- First gear on the motor of a toy car's wheel drive: four a car, 400,000 a year.
- Datum: the motor's front face. The 2 mm shaft stands out 9.4 mm, with a knurl near its end that is 0.08 mm proud.
- Free room along the shaft: 2.2 to 9.8 mm.
- It drives a nylon wheel of 33 teeth, module 0.5, 20 degrees, profile shift -0.3, with its teeth thinned by 0.1 mm. That wheel's axis is 10.45 mm away and its face spans 4.0 to 6.2 mm.
- Reduction wanted: between 3.5 and 3.8 to 1.
- 12,000 rpm; 3.5 mN m at the current limit, in both directions, with frequent reversals.
- Greased for life in a closed housing. Low noise matters.

Nine teeth against 33 give 3.67:1 and fit the 10.45 mm centres. So few teeth have weak roots, so the profile is shifted outward by 0.3 module, which matches the wheel's shift, and the roots are filleted.

Tooth load is small: 3.5 mN m / 2.25 mm = 1.6 N over a 2.2 mm face. That allows a moulded plastic gear. Acetal runs quietly against nylon and keeps its size in grease.

The grip on the shaft sets the length. The mesh needs only 2.2 mm, but the gear is 6 mm long, so that it covers the knurl and ends flush with the shaft. The bore is 1.98 mm, a light press on the plain shaft, and the knurl bites in to take the reversals. About 0.8 mm of acetal remains between bore and tooth root. A small lead-in at the motor end starts the shaft squarely.

Teeth and bore are formed on the same half of the mould, which keeps them concentric.

CAD program (FreeCAD, mm):

```python
"""Pinion. z runs out along the shaft; z = 0 is the end toward the motor, 3.4 mm from the motor's front face."""

import math
import FreeCAD as App
import Part
from FreeCAD import Vector

LEAD_IN = 0.3
PRESSURE_ANGLE, SHIFT, ROOT_FILLET = 20.0, 0.3, 0.35      # shift and fillet in modules
TEETH, MODULE = 9, 0.5
PINION_BORE = 1.98
PINION_LENGTH = 6.0


def cos(degrees):
    return math.cos(math.radians(degrees))


def tan(degrees):
    return math.tan(math.radians(degrees))


def turned(profile):
    """A profile (r, z) revolved about z."""
    points = [Vector(r, 0, z) for r, z in profile]
    face = Part.Face(Part.makePolygon(points + points[:1]))
    return face.revolve(Vector(0, 0, 0), Vector(0, 0, 1), 360)


def gear(teeth, module, length):
    """Involute teeth with filleted roots and a tooth on +x."""
    pitch = module * teeth / 2
    base, tip, root = pitch * cos(PRESSURE_ANGLE), pitch + module * (1 + SHIFT), pitch - module * (1.25 - SHIFT)

    def involute(r):
        a = math.acos(min(base / r, 1))
        return math.tan(a) - a

    def half(r):
        return (math.pi / 2 + 2 * SHIFT * tan(PRESSURE_ANGLE)) / teeth + involute(pitch) - involute(r)

    def at(r, k, side):
        a = k * math.tau / teeth + side * half(r)
        return Vector(r * math.cos(a), r * math.sin(a), 0)

    middle = (base + tip) / 2
    edges = []
    for k in range(teeth):
        edges += [
            Part.LineSegment(at(root, k, -1), at(base, k, -1)).toShape(),
            Part.Arc(at(base, k, -1), at(middle, k, -1), at(tip, k, -1)).toShape(),
            Part.LineSegment(at(tip, k, -1), at(tip, k, 1)).toShape(),
            Part.Arc(at(tip, k, 1), at(middle, k, 1), at(base, k, 1)).toShape(),
            Part.LineSegment(at(base, k, 1), at(root, k, 1)).toShape(),
            Part.LineSegment(at(root, k, 1), at(root, k + 1, -1)).toShape(),
        ]
    solid = Part.Face(Part.Wire(edges)).extrude(Vector(0, 0, length))
    corners = [
        e for e in solid.Edges
        if abs(e.CenterOfMass.z - length / 2) < 0.01
        and math.hypot(e.CenterOfMass.x, e.CenterOfMass.y) < root + 0.01
    ]
    return solid.makeFillet(ROOT_FILLET * module, corners)


length = PINION_LENGTH
bore = PINION_BORE

part = gear(TEETH, MODULE, length)
part = part.cut(turned([(0, 0), (bore / 2 + 0.2, 0), (bore / 2, LEAD_IN), (bore / 2, length), (0, length)]))

result = part
Part.show(result)
```
